We need a carrier for the encoder magnet on the rear end of a servo motor's shaft. It turns at up to 5,000 rpm with hardly any load, but it must keep the magnet centred and at the right height.

Take the shaft's end face as zero, outward positive. The shaft end is 8 f7, plain steel, and a shoulder stands at −6.4 mm. The magnet is a disc, 10 mm across and 2.5 mm thick, magnetised across its diameter. Its outer face belongs at 3.5 mm, and the fixed sensor starts 1.2 mm beyond that. Two fixed posts leave 24 mm across for everything that turns.

The part must not short-circuit the magnet's field. It goes on after the bearings are in, so it may not be pressed on, and it has to come off again for repair. The sensor is zeroed elsewhere, so any angle on the shaft will do. We make 20,000 motors a year.

Steel round the magnet would draw its field away from the sensor, so the hub is brass. It is round throughout and small, which makes it a bar-lathe part.

The hub is 14 mm across and 9.5 mm long. The shaft enters 6 mm deep and meets the bore's floor. That contact sets the magnet's height, with no gauge needed, and leaves 0.4 mm before the shoulder. A 1 mm web separates shaft and magnet.

The magnet is glued into a 10.05 mm pocket, 2.5 mm deep, so its face is flush with the hub's end. Pocket and bore are cut in line, because an offset magnet gives a false angle. A 3 mm hole through the web lets air out as the magnet goes in.

Two M3 set screws, 90° apart, hold the hub on the shaft. The wall gives each 3 mm of thread. They push the hub to one side by no more than the sliding fit allows, and they loosen with a key.

The model, in build123d:

```python
"""Encoder hub.

z = 0 is the end where the shaft enters, and z points outward: the shaft's end face, the brief's zero, lies at z = 6.
The two sizes that end in _AT are distances behind the motor's mounting face.
"""

import math
from build123d import *

M3 = 3
RING_EDGE = 0.3
STUB_D = 8
SHAFT_END_AT = 140
SENSOR_HUB_AT, SENSOR_HUB_D, SENSOR_HUB_L = 134, 14, 9.5  # the magnet ends 1.2 short of the sensor
SENSOR_MAGNET_T = 2.5
SENSOR_POCKET_D = 10.05
SENSOR_HUB_VENT = 3
SET_SCREW_Z, SET_SCREW_ANGLES = 3, (0, 90)


def polar(r, degrees):
    return (r * math.cos(math.radians(degrees)), r * math.sin(math.radians(degrees)))


def half_section(points):
    """A closed outline of (radius, z) points, to revolve about z."""
    with BuildSketch(Plane.XZ) as section:
        with BuildLine():
            Polyline(*points, close=True)
        make_face()
    return section.sketch


r, bore, pocket, edge = SENSOR_HUB_D / 2, STUB_D / 2, SENSOR_POCKET_D / 2, RING_EDGE
deep, floor, top = SHAFT_END_AT - SENSOR_HUB_AT, SENSOR_HUB_L - SENSOR_MAGNET_T, SENSOR_HUB_L
with BuildPart() as hub:
    revolve(half_section([
        (bore + edge, 0), (r - edge, 0), (r, edge), (r, top - edge), (r - edge, top), (pocket + edge, top), (pocket, top - edge), (pocket, floor),
        (SENSOR_HUB_VENT / 2, floor), (SENSOR_HUB_VENT / 2, deep), (bore, deep), (bore, edge)]), Axis.Z)
    for a in SET_SCREW_ANGLES:
        with BuildSketch(Plane((0, 0, SET_SCREW_Z), z_dir=(*polar(1, a), 0))):
            Circle(M3 / 2)
        extrude(amount=SENSOR_HUB_D, mode=Mode.SUBTRACT)

result = hub.part
```
